- Drives the wrist roll of a prosthetic arm from a hobby servo.
- Heights are from the top of the servo's round boss, along its shaft.
- Shaft: 25-tooth spline, 5.9 mm over the tips and 5.3 mm at the root, up to 3.8 mm; M3 thread inside. Screw: M3 × 6, head 5.6 mm.
- Mating gear: nylon, 17 teeth, module 1.5, 25° pressure angle, shift −0.1, from 0.5 to 9.5 mm; centres 20.25 mm apart.
- Ratio wanted: 1.7 to 1.
- A fixed wall stands at 9.9 mm, and the pocket around has a radius of 9.9 mm.
- Torque: 1.08 N m at stall, both ways. No grease.
- 30 a year.

A 21 mm servo horn with a printed gear on it would be the easy way, but the horn's 10.5 mm radius runs into the mating gear at these centres. So the spline must be in the pinion itself, and it is too fine to print. I turn the blank from acetal bar, which runs dry on nylon, then hob the teeth and broach the spline.

The ratio gives 10 teeth. At 25°, a shift of +0.1 is just about enough to avoid undercut. Stall puts 1.08 / 0.0075 = 144 N on a tooth. At the tip of a single tooth, 2.5 mm thick at its root and 8.8 mm wide, that bends it with about 45 MPa, under acetal's 65 or so.

The broach runs out into a 6.1 mm relief. Above it, a 2.2 mm web takes the screw, whose head goes into a 6.2 mm counterbore.

CAD program (CadQuery, mm):

```python
"""Wrist pinion. Cut from acetal bar, since no printer forms the servo's fine spline and a horn has no room beside the gear.

z runs along the shaft from the underside of the servo's ears, 11.6 mm below the top of its round boss.
"""

import math
import cadquery as cq

SEAT = 0.2  # the mating gear stands twice this off the wall, and the pinion ends this much short of the gear's face
HORN_SCREW_BORE_D = 6.2
CLEAR_D = 3.2
SERVO_EAR_T = 2.5
SPLINE_D, SPLINE_ROOT_D, SPLINE_TEETH, SPLINE_TOP = 5.9, 5.3, 25, 15.4  # 25T servo spline
HORN_FOOT = 12.1
HORN_SEAT = 17.6
MODULE = 1.5
PINION_TEETH = 10
PRESSURE_ANGLE, ADDENDUM, DEDENDUM, SHIFT, BACKLASH, ROOT_FILLET = 25, 1, 1.2, 0.1, 0.3, 0.35
WRIST_SERVO_SEAT = 26.6
BEARING_W = 7
BEARING_PROUD = 0.6
BEARING_BACK = BEARING_W - BEARING_PROUD
KEEPER_END = BEARING_BACK + 1.2
GEAR_FRONT, GEAR_BACK = KEEPER_END + 2 * SEAT, WRIST_SERVO_SEAT + SERVO_EAR_T - HORN_FOOT
PINION_TOP = HORN_FOOT + GEAR_BACK - GEAR_FRONT - SEAT
SPLINE_RELIEF_D, SPLINE_RELIEF_W = 6.1, 0.5  # chip room for the broach


def polar(r, angle):
    return r * math.cos(math.radians(angle)), r * math.sin(math.radians(angle))


def spline_corners():
    """The outline of the 25T servo spline."""
    return [polar((SPLINE_ROOT_D if k % 2 else SPLINE_D) / 2, 180 * k / SPLINE_TEETH) for k in range(2 * SPLINE_TEETH)]


def gear_outline(workplane, teeth, shift, turn):
    """Involute teeth, parallel-sided below the base circle; a tooth points at the angle turn."""
    pressure = math.radians(PRESSURE_ANGLE)
    pitch = MODULE * teeth / 2
    base, root, tip = pitch * math.cos(pressure), pitch - MODULE * (DEDENDUM - shift), pitch + MODULE * (ADDENDUM + shift)
    involute = lambda a: math.tan(a) - a
    thickness = MODULE * (math.pi / 2 + 2 * shift * math.tan(pressure)) - BACKLASH / 2
    half = lambda r: math.degrees(thickness / (2 * pitch) + involute(pressure) - involute(math.acos(min(base / r, 1)))) * max(base / r, 1)
    between = (max(base, root) + tip) / 2 - 0.15
    for k in range(teeth):
        a = turn + 360 * k / teeth
        flank = lambda r, side, out=0: polar(r, a + side * (half(r) + math.degrees(out / r)))
        start = flank(root, -1, ROOT_FILLET)
        workplane = workplane.lineTo(*start) if k else workplane.moveTo(*start)
        workplane = (
            workplane
            .threePointArc(flank(root + 0.3 * ROOT_FILLET, -1, 0.3 * ROOT_FILLET), flank(root + ROOT_FILLET, -1))
            .lineTo(*flank(base, -1))
            .threePointArc(flank(between, -1), flank(tip, -1))
            .lineTo(*flank(tip, 1))
            .threePointArc(flank(between, 1), flank(base, 1))
            .lineTo(*flank(root + ROOT_FILLET, 1))
            .threePointArc(flank(root + 0.3 * ROOT_FILLET, 1, 0.3 * ROOT_FILLET), flank(root, 1, ROOT_FILLET))
        )
    return workplane.close()


foot = cq.Workplane("XY", origin=(0, 0, HORN_FOOT))

# 25T servo spline
spline = foot.polyline(spline_corners()).close().extrude(SPLINE_TOP - HORN_FOOT)
relief = cq.Workplane("XY", origin=(0, 0, SPLINE_TOP)).circle(SPLINE_RELIEF_D / 2).extrude(-SPLINE_RELIEF_W)
lead_in = cq.Solid.makeCone(SPLINE_RELIEF_D / 2, 0, SPLINE_RELIEF_D / 2, cq.Vector(0, 0, HORN_FOOT))

pinion = (
    gear_outline(foot, PINION_TEETH, SHIFT, 0)
    .extrude(PINION_TOP - HORN_FOOT)
    .cut(spline)
    .cut(relief)
    .cut(lead_in)
    .faces(">Z")
    .workplane(origin=(0, 0, PINION_TOP))
    .cboreHole(CLEAR_D, HORN_SCREW_BORE_D, PINION_TOP - HORN_SEAT)
)

result = pinion
```
